At the top of a prosthetic thumb's hollow body, one part must carry the hinge of the moving thumb tip and take the push of the drive screw below it. Positions count from that hinge, with y toward the thumb's pad and z toward its end: the body's back wall lies at y −4.5, is 2 mm thick and leaves 11 mm of width with bevelled back corners; the drive's 8 mm bore, centred on y 1, ends at z −11.5, and the drive's slider must stop in it at z −12.7; and a 4 mm roller, 4 mm long, starts at z −10.5, with a 2 mm long bush pressed in below it to keep it there and guide the screw's tip. The tip swings 40° on a 3 mm pin in two bushes, 4 mm outside, pressed into this part, with cheeks at x ±5.4 and a hollow of 3.5 mm radius. The roller pushes with up to 690 N, of which about 585 N tries to lift the part out of the body; 1,000 are needed a year.

The lift decides this part. Nothing above holds it down, so two M2 screws through the back wall carry 585 N sideways, 293 N each.

They are also pulled. The roller pushes 5.5 mm in front of the wall and the hinge presses back with 105 N at 4.5 mm, which tips the part with 690 × 5.5 − 105 × 4.5 = 3,320 N mm. Its back bears on the wall up to 2.5 mm above the screws, so without help from the pilot each is pulled with 3,320 / 2.5 / 2 = 664 N. On an M2 screw's 2.07 mm², both loads together make about 400 MPa. The screws must therefore be A2-70, which yields at 450 MPa; A2-50 yields at 210 MPa.

The roller's bore lies close behind them, so their threads are only 3.1 mm deep, and the screws engage about 2.3 mm. Each presses on its hole with 293 / (2 × 2.3) = 64 MPa, in a load that comes and goes with every grip. I choose stainless 316, because such short threads would wear sooner in aluminium. The part is cast by the lost-wax process, then milled on its seats and reamed.

The hinge boss has a radius of 3.1 mm, which leaves 0.4 mm inside the tip's hollow. The body is 10.4 mm wide, and its back corners are bevelled by 1.1 mm to suit the thumb. A 7.96 mm pilot centres it on the drive, and a 4.05 mm bore holds the roller.

The part in build123d (millimetres):

```python
"""Thumb head."""

import math
from build123d import *

CUT = Mode.SUBTRACT
KEEP = Mode.INTERSECT
X, Y, Z = Vector(1, 0, 0), Vector(0, 1, 0), Vector(0, 0, 1)


def polar(r, angle):
    return r * math.cos(math.radians(angle)), r * math.sin(math.radians(angle))


BUSH_D = 4
LINK_PIN_D = 2
PRESS = 0.02
LEAD_IN = 0.3
BUSH_SUNK = 0.3
BUSH_SEAT_D = 6.6
SHOULDER_Z = -1.5  # for a finger's fork only, not used here
SLOT_X = 0.85
ANCHOR = polar(5.8, 124)  # for a finger's fork only, not used here
SCREW_Y, BACK_Y, BORE_D = 1, -6.5, 8
FORK_X, FORK_BOSS_R, FORK_EAR_X, FORK_EAR_R, FORK_SEAT, FORK_PILOT, FORK_FRONT = 5.2, 3.1, 3.1, 2.3, -11.5, 1.2, 4.5
FORK_SCREWS = [(-2.3, -8.8), (2.3, -8.8)]
THRUST_PAD = (4, 4)
PAD_BORE_D = 4.05
TIP_BUSH_L = 2
TIP_BUSH_SUNK = 0.2
PILOT_Z = FORK_SEAT - FORK_PILOT
SCREW_TIP = PILOT_Z + TIP_BUSH_SUNK + TIP_BUSH_L
THUMB_BACK = -4.5
HEAD_CHAMFER = 1.1
HEAD_SCREWS = [(-2.6, -9.2), (2.6, -9.2)]


def belt(*wheels):
    """An outline drawn anticlockwise round circles (u, v, r); r = 0 is a corner, r < 0 a hollow."""
    wheels = [(*w, 0)[:3] for w in wheels]
    pairs = list(zip(wheels, wheels[1:] + wheels[:1]))
    ways = [math.degrees(math.atan2(b[1] - a[1], b[0] - a[0]) - math.acos((a[2] - b[2]) / math.dist(a[:2], b[:2]))) for a, b in pairs]
    on = lambda w, way: Vector(w[0], w[1]) + Vector(polar(w[2], way))
    edges = []
    for k, (a, b) in enumerate(pairs):
        turn = (ways[k] - ways[k - 1]) % 360 - 360 * (a[2] < 0)
        if a[2] and 1e-6 < abs(turn) < 360 - 1e-6:
            edges.append(Edge.make_three_point_arc(on(a, ways[k - 1]), on(a, ways[k - 1] + turn / 2), on(a, ways[k])))
        edges.append(Edge.make_line(on(a, ways[k]), on(b, ways[k])))
    return Face(Wire(edges))


def oval(u, v, w, h=None):
    return Pos(u, v) * Face(Wire(Edge.make_ellipse(w / 2, h / 2) if h else Edge.make_circle(w / 2)))


def along_x(face, x0, x1):
    return Solid.extrude(Plane.YZ.offset(x0) * face, X * (x1 - x0))


def along_z(face, z0, z1):
    return Solid.extrude(Plane.XY.offset(z0) * face, Z * (z1 - z0))


def block(x0, x1, y0, y1, z0, z1):
    return Solid.make_box(x1 - x0, y1 - y0, z1 - z0, Plane((x0, y0, z0)))


def turned(*profile, at=(0, 0, 0), way=Z):
    """A solid of revolution from its half section (r, z)."""
    return Plane(at, z_dir=way) * Solid.revolve(Plane.XZ * belt(*profile), 360, Axis.Z)


def both(span):
    return [span, (-span[1], -span[0])]


TAP_DRILL = {1.6: 1.25, 2: 1.6, 2.5: 2.05, 3: 2.5, 4: 3.3}


def hole(at, along, d, depth, **more):
    return dict(at=tuple(at), along=tuple(along), d=d, depth=depth, **more)


def tapped(at, along, m, thread, depth, **more):
    return hole(at, along, TAP_DRILL[m], depth, tap=m, tap_depth=thread, **more)


def reamed(at, along, d, depth, lead_in=LEAD_IN):
    return hole(at, along, round(20 * (d - 0.18)) / 20, depth, ream=d, **({"countersink": round(d + 2 * lead_in, 1)} if lead_in else {}))


def drill(holes):
    """Drills holes in the open part: the drill with its point, the thread or reamed size, and the countersink."""
    for h in holes:
        r, deep = h.get("ream", h["d"]) / 2, h["depth"]
        mouth, sink = h.get("tap", 2 * r) / 2, h.get("countersink", 0) / 2
        steps = [(sink, -1), (sink, 0), (mouth, sink - mouth)] if sink else [(mouth, -1)]
        if "tap" in h:
            steps += [(mouth, h["tap_depth"]), (r, h["tap_depth"])]
        add(turned((0, -1), *steps, (r, deep), (0, deep + 0.6 * r), at=h["at"], way=h["along"]), mode=CUT)


def lead_in(at, along, d, edge=LEAD_IN):
    """The far mouth of a reamed hole."""
    return hole(at, along, reamed(at, along, d, 0)["d"], 0.5, countersink=round(d + 2 * edge, 1))


def bush_seats(half, y=0, z=0, edge=LEAD_IN):
    """Reamed in line, for a bush from each side."""
    return [reamed((half, y, z), -X, BUSH_D, 2 * half + 1.5, edge), lead_in((-half, y, z), X, BUSH_D, edge)]


def fork_holes(ear=True):
    screws = [tapped((x, BACK_Y, z), Y, 2, 4.4, 5) for x, z in FORK_SCREWS] if ear else [tapped((x, THUMB_BACK, z), Y, 2, 3.1, 3.6) for x, z in HEAD_SCREWS]
    return [*bush_seats(FORK_X - BUSH_SUNK), *[reamed((FORK_EAR_X, *ANCHOR), -X, LINK_PIN_D - PRESS, 2 * FORK_EAR_X + 1)] * ear, *screws]


def chamfered(half, back, corner, front):
    return belt((corner - half, back), (half - corner, back), (half, back + corner), (half, front), (-half, front), (-half, back + corner))


def fork_blank(ear=True, stock=0):
    back, seat, front = (BACK_Y if ear else THUMB_BACK) - stock, FORK_SEAT - stock, FORK_FRONT
    shoulder = [(-FORK_BOSS_R, SHOULDER_Z), (back, SHOULDER_Z)] if ear else [(-FORK_BOSS_R, -5.6), (-4, -6.7), (back, -6.7)]
    with BuildPart() as fork:
        add(along_x(belt((back, seat), (front, seat), (front, -6.2), (0, 0, FORK_BOSS_R), *shoulder), -FORK_X, FORK_X))
        if ear:
            for span in both((SLOT_X, FORK_EAR_X)):
                add(along_x(belt((0, 0, FORK_BOSS_R - 0.1), (*ANCHOR, FORK_EAR_R)), *span))
        else:
            add(along_z(chamfered(FORK_X, back, HEAD_CHAMFER + stock, 9), seat, 9), mode=KEEP)
        r, end = BORE_D / 2 - 0.02 + stock, PILOT_Z - stock
        add(turned((0, end), (r - 0.3, end), (r, end + 0.3), (r, seat), (0, seat), at=(0, SCREW_Y, 0)))  # pilot in the drive's bore; its end stops the drive's slider
        add(block(-FORK_X, FORK_X, front, 9, end - 1, seat), mode=CUT)
        for span in both((FORK_X - BUSH_SUNK, 9)):
            add(along_x(oval(0, 0, BUSH_SEAT_D), *span), mode=CUT)
    return fork.part


ear = False

with BuildPart() as fork:
    add(fork_blank(ear))
    r, floor = PAD_BORE_D / 2, SCREW_TIP + THRUST_PAD[1]
    add(turned((0, PILOT_Z), (r + LEAD_IN, PILOT_Z), (r, PILOT_Z + LEAD_IN), (r, floor), (0, floor), at=(0, SCREW_Y, 0)), mode=CUT)  # seat of the roller and of the bush below it
    drill(fork_holes(ear))

result = fork.part
```
